This is the tyre of a driven rear wheel on a 16 kg robotic mower. It has to grip wet grass on slopes and is the only springing between wheel and ground. The axle runs 130 mm above the lawn, and 50 mm of width is free. A plastic rim and a cover disc, both 215 mm across, clamp the tyre between them. The rim has a locating ring of 171.6 mm and eight bosses, 9 mm across and 6 mm high, on a circle of 192 mm. The wheel carries 80 N and drives with up to 15 N m. Mud, sun and clippings are constant. Yearly need: 6,000.

Natural rubber grips and resists tearing, and a moulded ring can carry lugs, clamp and spring in one piece. The tread is 260 mm across and 45 mm wide. Inside it a 6 mm web runs inward to a bore of 172 mm, with eight 9.4 mm holes that slip over the rim's bosses. The bosses carry the drive through the web, so the torque doesn't rest on friction alone.

The tread ring's bore is 227 mm at its narrowest, against 215 mm for rim and disc. Where the ring blends into the web, though, it reaches in to 221 mm on the disc's side and 223 mm on the rim's. That leaves only 3 mm of free web on the disc's side and 4 mm on the rim's, too short for rubber 6 mm thick to flex noticeably. The springing is left to the tread ring, whose edges overhang the web on both sides with at least 6 mm of room beneath them, past the blends. How far they give under 80 N is still to be measured.

Each side has 22 lugs, 6 mm high, set half a pitch from those opposite, so that one is always biting. The pockets between them are 18 mm deep from the side and narrow inward, so a two-part mould that closes at the web opens straight along the axle.

The model, in FreeCAD:

```python
"""Tyre."""

import math
import FreeCAD as App
import Part
from FreeCAD import Vector

TYRE_D, TYRE_W, TYRE_BORE, LUGS, LUG_H, LUG_W = 260, 45, 229, 22, 6, 8
WEB_Z = 24
WEB_T = 6
WEB_BORE = 172
WHEEL_SCREW_R = 96
WHEEL_SCREWS = 8
UP = Vector(0, 0, 1)


def polar(radius, degrees, z=0):
    return Vector(radius * math.cos(math.radians(degrees)), radius * math.sin(math.radians(degrees)), z)


def circle_of(radius, count, z=0, first=0):
    return [polar(radius, first + 360 / count * k, z) for k in range(count)]


def rod(d, long, at=Vector(0, 0, 0), way=UP):
    return Part.makeCylinder(d / 2, long, at, way)


def turned(*outline):
    """The solid that an outline of (radius, z) sweeps round z."""
    points = [Vector(x, 0, z) for x, z in outline]
    face = Part.Face(Part.makePolygon(points + points[:1]))
    return face.revolve(Vector(0, 0, 0), UP, 360)


r, lip, pitch = TYRE_D / 2, TYRE_BORE / 2, 360 / LUGS
origin = Vector(0, 0, 0)

# between two lugs
wide = math.pi * TYRE_D / LUGS - LUG_W
x = r - LUG_H - 5
outline = [Vector(x, -wide / 2, -1), Vector(x, wide / 2, -1), Vector(x, wide / 2 - 2, 18), Vector(x, -wide / 2 + 2, 18)]
pocket = Part.Face(Part.makePolygon(outline + outline[:1])).extrude(Vector(15, 0, 0))
corners = [e for e in pocket.Edges if e.CenterOfMass.z > 17.9 and e.BoundBox.YLength < 0.01]
pocket = pocket.makeFillet(8, corners)
# the seam of the rod is turned away from the pocket
pocket = pocket.cut(rod(TYRE_D - 2 * LUG_H, 30, Vector(0, 0, -5)).rotated(origin, UP, 180))

tyre = turned((WEB_BORE / 2, WEB_Z), (lip - 3, WEB_Z), (lip + 0.5, WEB_Z - 4), (lip + 2, 0), (r, 0), (r, TYRE_W), (lip + 1, TYRE_W), (lip, TYRE_W - 2), (lip - 1, WEB_Z + WEB_T + 3),
              (lip - 4, WEB_Z + WEB_T), (WEB_BORE / 2, WEB_Z + WEB_T))
tyre = tyre.cut([pocket.rotated(origin, UP, pitch * (k + 0.25)) for k in range(LUGS)])
upper = pocket.rotated(origin, Vector(1, 0, 0), 180).translated(Vector(0, 0, TYRE_W))
tyre = tyre.cut([upper.rotated(origin, UP, pitch * (k + 0.75)) for k in range(LUGS)])
tyre = tyre.cut([rod(9.4, WEB_T, at) for at in circle_of(WHEEL_SCREW_R, WHEEL_SCREWS, WEB_Z)])

result = tyre
Part.show(result)
```
